A forklift's mast stands in a frame that slides fore and aft. At the back of that frame a cross member joins the two side plates and takes the push of the tilt cylinder. That is your part.

Datum: centreline and ground. The side plates' inner faces are at ±338, and they span heights 90 to 255. The tilt cylinder's two lugs join the front face within ±31, at heights 170 to 230, and push rearward with up to 24 kN. Two hose supports join it at −188 and −80, heights 222 to 234. The wire that measures the frame's travel comes from behind and is fastened at +140, height 160.

When the frame is drawn in, the member passes over two fixed bearing housings, centred at ±250 and height 160, each 103 wide and 64 high. 50 mm cylinders run through the same places. A floor lies above at 270, and hoses lie below up to 96.5. Yearly need: 150.

The push comes at the middle of a 676 mm span, across the plate's thickness, so thickness matters most. I choose 30 mm S355, flame cut and welded between the side plates.

It spans heights 104 to 251: 7.5 above the hoses and 19 below the floor.

The housings need openings. Each window is 118 × 72 with corners of 8, which clears them by 7.5 at the sides and 4 above and below. I keep the windows closed, since the 20 mm strip underneath still carries load.

With the ends taken as free:
- Middle: 24 kN × 676 / 4 on 22,050 mm³ = 184 MPa.
- Window's inner edge: 12 kN × 147 on 75 × 30² / 6 = 157 MPa.

The welded ends lower the first figure. Between the windows the plate stays whole for the lugs and hose supports, but for one 5 mm hole drilled through at +140, height 160. Without it nothing would hold the measuring wire: its threaded end comes through from behind, and a nut on the front face holds it against the wire's pull. The plate bears 12 kN × 198 on 142 × 30² / 6 = 112 MPa there, less than at the middle.

The part in build123d (millimetres):

```python
"""Rear beam, laid flat: x from the centreline, y up from the ground, z rearward from the front face."""

import math
from build123d import *

SIDES = (-1, 1)
REACH_SIDE_X = 338
REACH_BASE = (100, 255)
BEAM_T = 30
REACH_CYL_X = 250
REACH_CYL_Z = 160
WIRE_AT = (140, 160)
WIRE_HOLE = 5


def path(corners, close=False):
    """Lines through corners (u, v), rounded where a corner is (u, v, radius)."""
    points, ends = [Vector(*c[:2]) for c in corners], []
    for k, (p, c) in enumerate(zip(points, corners)):
        if len(c) < 3:
            ends.append((p, None, p))
            continue
        a, b = (points[k - 1] - p).normalized(), (points[(k + 1) % len(points)] - p).normalized()
        half = math.radians(a.get_angle(b)) / 2
        ends.append((p + a * c[2] / math.tan(half), p + (a + b).normalized() * c[2] * (1 / math.sin(half) - 1), p + b * c[2] / math.tan(half)))
    edges = []
    for k, (start, middle, end) in enumerate(ends):
        if middle is not None:
            edges.append(Edge.make_three_point_arc(start, middle, end))
        if (close or k < len(ends) - 1) and (ends[(k + 1) % len(ends)][0] - end).length > 1e-6:
            edges.append(Edge.make_line(end, ends[(k + 1) % len(ends)][0]))
    return Wire(edges)


def outline(*corners, mode=Mode.ADD):
    """Adds a closed outline to the sketch in hand."""
    area = sum(a[0] * b[1] - a[1] * b[0] for a, b in zip(corners, corners[1:] + corners[:1]))
    add(Face(path(corners if area > 0 else corners[::-1], close=True)), mode=mode)


def patch(u0, u1, v0, v1, r=0, mode=Mode.ADD):
    outline(*((u, v, r) if r else (u, v) for u, v in ((u0, v0), (u1, v0), (u1, v1), (u0, v1))), mode=mode)


def window(u0, u1, v0, v1, r):
    patch(u0, u1, v0, v1, r, Mode.SUBTRACT)


with BuildPart() as p:
    with BuildSketch():
        patch(-REACH_SIDE_X, REACH_SIDE_X, REACH_BASE[0] + 4, REACH_BASE[1] - 4)
        for s in SIDES:
            window(s * REACH_CYL_X - 59, s * REACH_CYL_X + 59, REACH_CYL_Z - 36, REACH_CYL_Z + 36, 8)
        with Locations(WIRE_AT):
            Circle(WIRE_HOLE / 2, mode=Mode.SUBTRACT)  # drilled, for the measuring wire's threaded end
    extrude(amount=BEAM_T)

result = p.part
```
